A toy robot shuffles on rollers that may turn forward only. On the front axle of each foot a toothed wheel, caught by a pawl, blocks the other direction; design that wheel.

It must turn with a 2 mm steel axle, knurled at this place, which also carries a roller of 16 mm diameter. Beside the roller there are 3.9 mm between its face and the axle's bearing. The pawl is 3 mm thick, pivots 10.5 mm behind and 5 mm above the axle, and drops on the wheel from above by its own weight.

At worst the roller pushes with 4.9 N at its rim, which is 39 N mm on the axle. The foot may roll back by no more than 4 mm before the pawl catches. Floor dust gets in, and nobody will oil it. With two in each toy, 200,000 are needed a year.

The lost motion sets the number of teeth. Fifteen teeth let the 16 mm roller slip back by π × 16/15 = 3.4 mm at most; twelve would give 4.2 mm and miss the limit.

Each tooth has a radial face, 1.1 mm high, for the pawl to push on, and a long slope on the other side that lifts it. The wheel is 10.4 mm across. With the load at a tooth's tip, 39/5.2 = 7.5 N bends a root about 1.7 mm long and 3 mm wide, which gives some 6 MPa.

Acetal runs dry against the pawl and takes that easily. The wheel is 3 mm thick, like the pawl, and leaves 0.9 mm of room in all between roller and bearing.

The 1.95 mm bore is pressed on the knurled axle, so no key or flat is needed. The shape is the same through its thickness, and a simple mould with one plain half makes it.

The model, in CadQuery:

```python
"""Ratchet."""

import math
import cadquery as cq

RATCHET_R = 5.2
RATCHET_TEETH = 15
RATCHET_W = 3
GRIP_D = 1.95


def polar(r, degrees):
    return r * math.cos(math.radians(degrees)), r * math.sin(math.radians(degrees))


def make_ratchet():
    step = 360 / RATCHET_TEETH
    points = [
        polar(r, 90 + k * step + a)
        for k in range(RATCHET_TEETH)
        for r, a in ((RATCHET_R - 1.1, 0), (RATCHET_R, 0), (RATCHET_R, 4))
    ]
    return (
        cq.Workplane("XY")
        .polyline(points)
        .close()
        .moveTo(0, 0)
        .circle(GRIP_D / 2)
        .extrude(RATCHET_W)
    )


result = make_ratchet()
```
